A track drum is driven by a roller chain from an 11-tooth pinion. This wheel sits on the drum's shaft and must slow it in the ratio 11:15.

- Chain: ISO 606 08B-1, 12.7 mm pitch, rollers 8.51 mm, 7.75 between inner plates.
- Datum: the chain's middle plane.
- Shaft: 20 mm, with a keyseat for a 6 mm parallel key (DIN 6885), 3.5 deep.
- Inward, a bearing spacer's face lies 12.5 mm from the datum. Round it stands the bearing's fixed housing, with a bore of 37 mm, which reaches out to 11.5 mm from the datum.
- Outward, a cover leaves 21 mm for hub, retaining clip and shaft end.
- Torque: 60 N m rated, 78 peak, both ways, with shocks.
- Greased, but grit gets in.
- Wheel and chain slide on together.
- 4,000 a year are needed.

The ratio fixes 15 teeth, and the chain fixes their pitch circle at 61.1 mm. The toothed disc is 7.2 mm thick, which leaves 0.27 mm a side between the chain's plates. Its rim is bevelled so that the chain finds its way on.

The key decides the hub. At 60 N m it pushes with 6 kN. A 28 mm key has 22 mm of straight flank and stands 2.5 mm into the hub, so it bears 109 MPa. I therefore make the hub 28.5 mm long: 12.5 inward to the spacer and 16 outward, which leaves 5 mm for clip and shaft end. At 34 mm across it keeps 3.8 mm of steel outside the keyway's corners, and its inner end turns in the housing's bore with 1.5 mm to spare a side.

Grit and shocks call for 42CrMo4, hardened after machining. The blank is turned, the teeth are milled and the keyway is broached through, so the wheel slides on over its key.

The part in CadQuery (millimetres):

```python
"""Drum sprocket."""

from math import cos, pi, radians, sin
import cadquery as cq

PLATE_T, INNER_X, OUTER_X = 6, 58, 180  # each plate's face toward the body
SPAN = OUTER_X - INNER_X - PLATE_T
MID_X = OUTER_X - SPAN / 2
END_PLAY = 0.4  # what shafts and rings are short of their room
DRIVE_BEARING = (20, 42, 12, 27)  # 6004, sealed: bore, outside, width, inner ring
HOUSING_T = 11
SPACER_T = 2
HUB_END = (SPAN - END_PLAY) / 2 - HOUSING_T - SPACER_T  # from the middle of the drive shaft
DRIVE_X = MID_X + END_PLAY / 2  # the outer bearing locates the drive shaft
WHEEL_KEY = (6, 28)
KEY_DEPTH = {5: (3, 2.3), 6: (3.5, 2.8)}  # DIN 6885: in the shaft, in the hub
CHAIN_PITCH = 12.7
WHEEL_TEETH = 15
CHAIN_X = 195.5
SPROCKET_T, SEAT_R, FLANK_ANGLE = 7.2, 4.35, 25
WHEEL_HUB = (34, 28.5)

SHAFT_TAIL = HUB_END + SPACER_T + DRIVE_BEARING[2]  # outer end of each bearing seat


def pitch_r(teeth):
    return CHAIN_PITCH / 2 / sin(pi / teeth)


def tip_r(teeth):
    return round(pitch_r(teeth) + 2.3, 1)


def tooth_spaces(teeth):
    a = radians(FLANK_ANGLE)
    touch = cq.Vector(-SEAT_R * sin(a), SEAT_R * cos(a))
    mouth = touch + cq.Vector(cos(a), sin(a)) * (CHAIN_PITCH / 2)
    space = (
        cq.Workplane("XY")
        .moveTo(touch.x, touch.y)
        .threePointArc((-SEAT_R, 0), (touch.x, -touch.y))
        .lineTo(mouth.x, -mouth.y)
        .lineTo(mouth.x, mouth.y)
        .close()
        .extrude(SPROCKET_T, both=True)
        .val()
    )
    return (
        cq.Workplane("XY")
        .polarArray(pitch_r(teeth), 0, 360, teeth)
        .eachpoint(lambda loc: space.moved(loc), True)
    )


def sprocket_blank(teeth, hub, hole, start):
    """Hub and toothed disc before the teeth are cut; z = 0 is the chain's middle."""
    r, h, t, tip = hole / 2, hub[0] / 2, SPROCKET_T / 2, tip_r(teeth)
    z0, z1 = start - CHAIN_X, start + hub[1] - CHAIN_X
    return (
        cq.Workplane("XZ")
        .polyline([
            (r + 0.4, z0), (h - 0.5, z0), (h, z0 + 0.5), (h, -t),
            (tip - 3, -t), (tip, 1 - t), (tip, t - 1), (tip - 3, t),
            (h, t), (h, z1 - 0.5), (h - 0.5, z1), (r, z1), (r, z0 + 0.4),
        ])
        .close()
        .revolve(360, (0, 0), (0, 1))
    )


WHEEL = (WHEEL_TEETH, WHEEL_HUB, DRIVE_BEARING[0], DRIVE_X + SHAFT_TAIL + SPACER_T)
sizes = WHEEL
key = WHEEL_KEY

keyway = cq.Workplane("XY").box(
    sizes[2] / 2 + KEY_DEPTH[key[0]][1], key[0], 2 * sizes[1][1], centered=(False, True, True)
)

result = sprocket_blank(*sizes).cut(tooth_spaces(sizes[0])).cut(keyway)
```
